The hollow body of a tracked carrier is closed from below by a flat base, and the joint must keep out rain and the spray of the tracks. With the base's centre as datum, the base measures 673 mm along x and 406 mm along y. It is 2 mm aluminium sheet with its long edges bent down to an outer radius of 4 mm, so its top is flat to y = ±199. Above it, the body's lips turn inward: along the sides they cover y = 184 to 210, and at the ends x = 315.5 to 352.5. Ten M5 screws pull body and base together at x = -290, -145, 0, 145 and 290, y = ±193. Each runs through a spacer, 10 mm outside and 5 mm long, which carries the load and fixes the gap. The joint is opened now and then to reach instruments. 60 a year.

Along the sides the spacers hold a 5 mm gap, so the seal only has to fill it. Closed-cell foam does that without soaking up water, and it recovers when the joint is opened. I start from 7 mm sheet, which the gap squeezes by 2 mm, or 29 %.

One die-cut frame has no joints at the corners. It is 673 x 404 mm outside with a 637 x 364 mm window, so it is 20 mm wide along the sides and 18 mm at the ends, and 18 mm of that lies under the lips all round. Sixteen 10 mm holes fit the spacers, which also hold the frame in place during assembly; at least 4 mm of foam remains outside each. Along the sides, the outer 3 mm of that lies over the base's bend, where the squeeze falls from 2 mm to 0.6 mm at the edge. The ten screws along the sides leave the ends free, and the base is too soft for that. Even soft foam pushes back with about 0.02 N/mm², or 0.36 N per mm of an end. Over the 386 mm between the corner screws, that load would bend a 150 mm wide strip of the base by 5 x 0.36 x 386⁴ / (384 x 70,000 x 100) = 15 mm, far more than the 2 mm squeeze, so the middle of each end would lie nearly slack and let spray in. Six of the holes are therefore for three more M5 screws with spacers at each end, at x = ±327.5 and y = -125, 0 and 125. They leave 4 mm of foam on either side. Over the 125 mm between these screws, a 50 mm wide strip of the base bends by at most 5 x 0.36 x 125⁴ / (384 x 70,000 x 33) = 0.5 mm, so about 1.5 mm of squeeze remains. It still depends on the stiffness of the sheets and needs a spray test. I ask the designers of base and body for these six screws and spacers, with 5.5 mm holes in the base and M5 clinch nuts in the end lips.

The model, in CadQuery:

```python
"""Body seal. Closed-cell foam; the spacers in its holes carry the shell and set its squeeze."""

import cadquery as cq

BASE_L = 673
BASE_W = 406
BASE_SEAL_T = 7
BASE_SEAL_W = 20
BASE_SEAL = [(BASE_L, BASE_W - 2, 3), (BASE_L - 2 * BASE_SEAL_W + 4, BASE_W - 2 * BASE_SEAL_W - 2, 3)]  # outline and window, with their corners
BODY_SPACER = (10, 5.3, 5)  # outside, bore, length
BASE_SCREWS = [(x, y) for x in (-290, -145, 0, 145, 290) for y in (-193, 193)]
END_SCREWS = [(x, y) for x in (-327.5, 327.5) for y in (-125, 0, 125)]  # keep the base from bending away from the foam


def rounded_plate(length, width, radius, t):
    return cq.Workplane("XY").rect(length, width).extrude(t).edges("|Z").fillet(radius)


def foam_frame(outline, window, t, holes, d):
    return (
        rounded_plate(*outline, t)
        .cut(rounded_plate(*window, t))
        .faces(">Z")
        .workplane(origin=(0, 0, 0))
        .pushPoints(holes)
        .hole(d)
    )


result = foam_frame(*BASE_SEAL, BASE_SEAL_T, BASE_SCREWS + END_SCREWS, BODY_SPACER[0])
```
